At a robot arm's elbow, this part links the upper arm to a servo that belongs to the forearm. Take the elbow axis as datum. The servo carries two horns, 20 mm across, whose outer faces are 38.5 mm apart; the undriven one slides 0.3 mm each way along the axis. Each has four M2.5 threads on a 14 mm circle and a centre screw head up to 7.5 mm across that stands proud. The upper arm ends in a flat face 30 mm below the axis, with a pilot 7.8 mm across and 1.3 high and the same four threads. The servo's case is 23 mm wide and reaches 11.5 mm to one side of the axis and 34 to the other. It turns ±120° from straight up. Stall torque is 1.67 N m, all through one horn. Three leads run up the outside in a push-in clip that needs a 3 mm hole. The yearly need is 2,000.

Two parallel horns and a flat end face ask for a U. I laser-cut it from 2 mm 5052 sheet and fold it twice, 38.5 mm wide inside and 26 mm deep. Pushed in, the sliding horn lets the U on, and it then follows its cheek. The web's outer face lies 30 mm below the axis. With the servo turned to 120°, about 6 mm remains between its case and the screw heads on the web.

Cheeks and web share one hole pattern: 8 mm in the centre, for the screw heads and the pilot, and four 2.7 mm holes on the 14 mm circle. At stall each drive screw takes 1670 / (4 × 7) = 60 N.

Several 3 mm holes give the lead clip a choice of places. The lowest pair, 24 mm below the axis, ends 0.5 mm from the bend, so it is drilled after folding. The web works hardest: the drive cheek's torque twists it with 3 × 1670 / (26 × 2²) = 48 MPa, which the sheet bears.

CAD program (CadQuery, mm):

```python
"""Elbow bracket."""

import cadquery as cq

SHEET = 2
CLEAR = {2: 2.2, 2.5: 2.7, 3: 3.3, 4: 4.3}
TIE_HOLE = 3
HORN_R, HORN_SCREW = 7, 2.5
HORN_ACCESS, HORN_SPARE = 8, 2
LINK_SPAN = 38.5
ELBOW_W, ELBOW_WEB, ELBOW_TIP, ELBOW_CORNER = 26, 30, 15.5, 10
ELBOW_ROOT_HOLES = [(s * 9.5, -24) for s in (-1, 1)]
ELBOW_TIE = (7.5, -15)


def both_sides(points):
    return [(s * x, y) for x, y in points for s in (-1, 1)]


def horn_pattern(plane):
    """Centre hole, four screw holes and four spare holes."""
    return (
        plane.circle(HORN_ACCESS / 2)
        .polarArray(HORN_R, 0, 360, 4)
        .circle(CLEAR[HORN_SCREW] / 2)
        .polarArray(HORN_R, 45, 360, 4)
        .circle(HORN_SPARE / 2)
    )


def block(width, bottom, radius):
    """A block up to the tip, with its two lower bends rounded."""
    return (
        cq.Workplane("XY", origin=(0, 0, bottom))
        .box(width, ELBOW_W, ELBOW_TIP - bottom, centered=(True, True, False))
        .edges("|Y and <Z")
        .fillet(radius)
    )


web = SHEET / 2 - ELBOW_WEB

# folded sheet, with the cheeks rounded at the tip
bracket = (
    block(LINK_SPAN + 2 * SHEET, -ELBOW_WEB, 2 * SHEET)
    .cut(block(LINK_SPAN, SHEET - ELBOW_WEB, SHEET))
    .edges("|X and >Z")
    .fillet(ELBOW_CORNER)
)

# holes through both cheeks
cheek_holes = (
    horn_pattern(cq.Workplane("YZ"))
    .pushPoints(both_sides([ELBOW_TIE, (9, 8.5)]) + ELBOW_ROOT_HOLES)
    .circle(TIE_HOLE / 2)
    .extrude(LINK_SPAN, both=True)
)

# holes through the web
web_holes = horn_pattern(cq.Workplane("XY", origin=(0, 0, web))).extrude(SHEET, both=True)

result = bracket.cut(cheek_holes).cut(web_holes)
```
